A guitar's side leaves only a 1 mm edge to glue the back to, so the bass half needs a strip inside that corner. With x from the centre line and y from the body's front, the body's outline has corners (x, y, radius) at (61, 0, 325), (154, 16, 65), (136, 185, 105), (197, 312, 155), (199, 444, 118) and (61, 480, 217) mm. The side is 2.5 mm thick, and the binding takes the outer 1.5 mm of its edge. The back, 2.5 mm thick and arched across to 4,600 mm radius, has its outer face 100 mm below the top at the front and 125 at the tail. Blocks 64 mm wide fill the centre at both ends. Four back braces, 8 mm wide and 4 mm tall at their ends, lie 100, 190, 285 and 380 mm along the back and must be held at the rim. The yearly need is 3,000.

The strip's work is glue area. At 5 mm thick it widens the back's seat from 1 mm to 6. A solid strip that thick would stretch about 4 % at the 65 mm corner and could split, and a slotted one has gaps. Five 1 mm mahogany veneers, glued up in a heated form, give a closed strip that already has the body's shape.

It starts 32 mm from the centre line, against the blocks. The lower edge is routed to the back's slope and arch. The upper edge is left straight, so the strip is about 14 mm tall at the widest part of the body and 18 near the blocks.

Four pockets, 8.2 mm wide, go right through its thickness. The brace ends are glued into them with 0.1 mm each side and cannot peel off the back.

The model, in OpenSCAD:

```openscad
// Bass back lining.

$fn = 96;

CORNERS = [[61, 0, 325], [154, 16, 65], [136, 185, 105], [197, 312, 155], [199, 444, 118], [61, 480, 217]];  // half the plan: x, y, radius
BODY_L = CORNERS[len(CORNERS) - 1][1];
NECK_DEPTH = 100;
TAIL_DEPTH = 125;
BACK_R = 4600;  // arch across the back
SIDE_T = 2.5;  // three veneers each
BACK_T = 2.5;
LINING_T = 5;  // five veneers of 1 mm, glued up in the body's form, instead of a slotted strip
LINING_H = 15;
BLOCK_W = 64;
END_H = 3;
POCKET_PLAY = 0.2;  // the main braces run on through the linings, glued into pockets, and end 0.5 from the sides
BACK_BRACES = [[100, 142, -6], [190, 138, 13], [285, 180.5, 25], [380, 191.5, -13]];
BACK_BRACE_W = 8;
TAPER = atan((TAIL_DEPTH - NECK_DEPTH) / BODY_L);
LINING_EDGE = BACK_T + LINING_H + 3;
ARC_STEPS = $fn / 2;

function unit(v) = v / norm(v);

// Arc that rounds corner q between p and n, moved to the left of the path by inset.
function corner_arc(p, q, n, radius, inset) =
    let (
        u = unit(q - p),
        v = unit(n - q),
        turn = atan2(cross(u, v), u * v),
        side = sign(turn),
        center = q - u * radius * tan(abs(turn) / 2) + side * radius * [-u[1], u[0]],
        start = atan2(u[1], u[0]) - 90,
        r = side * radius - inset
    )
    [for (i = [0 : ARC_STEPS])
        let (a = start + turn * i / ARC_STEPS)
        center + r * [cos(a), sin(a)]];

module plan(inset) {
    last = len(CORNERS) - 1;
    corners = concat(CORNERS, [for (i = [last : -1 : 0]) [-CORNERS[i][0], CORNERS[i][1], CORNERS[i][2]]]);
    points = [for (c = corners) [c[0], c[1]]];
    count = len(points);
    polygon([
        for (i = [0 : count - 1])
            each corner_arc(points[(i + count - 1) % count], points[i], points[(i + 1) % count], corners[i][2], inset)
    ]);
}

// A hoop that follows the plan.
module band(inset, thick, height) {
    translate([0, 0, -height])
        linear_extrude(height)
            difference() {
                plan(inset);
                plan(inset + thick);
            }
}

// Places children given in the back's own frame.
module on_back() {
    translate([0, 0, -NECK_DEPTH])
        rotate([-TAPER, 0, 0])
            children();
}

// Height of the back's inner face at x from the centre line.
function arch(x) = BACK_R - sqrt(pow(BACK_R - BACK_T, 2) - pow(x, 2));

// Height of a back brace's end over the middle of its glue face.
function brace_end(half) = pow(half, 2) / (2 * BACK_R) + END_H + 1;

// the room for the lining on one side, in the back's own frame
module room() {
    inner = BLOCK_W / 2;
    outer = 220;
    steps = 24;
    difference() {
        translate([0, BODY_L + 30, 0])
            rotate([90, 0, 0])
                linear_extrude(BODY_L + 60)
                    polygon(concat(
                        [for (i = [0 : steps])
                            let (x = inner + (outer - inner) * i / steps)
                            [x, arch(x)]],
                        [[outer, LINING_EDGE], [inner, LINING_EDGE]]
                    ));
        for (brace = BACK_BRACES)
            translate([-BODY_L, brace[0] - (BACK_BRACE_W + POCKET_PLAY) / 2, BACK_T + brace_end(brace[1]) - LINING_H])
                cube([2 * BODY_L, BACK_BRACE_W + POCKET_PLAY, LINING_H]);
    }
}

module lining() {
    intersection() {
        band(SIDE_T, LINING_T, TAIL_DEPTH + 10);
        on_back() room();
    }
}

lining();
```
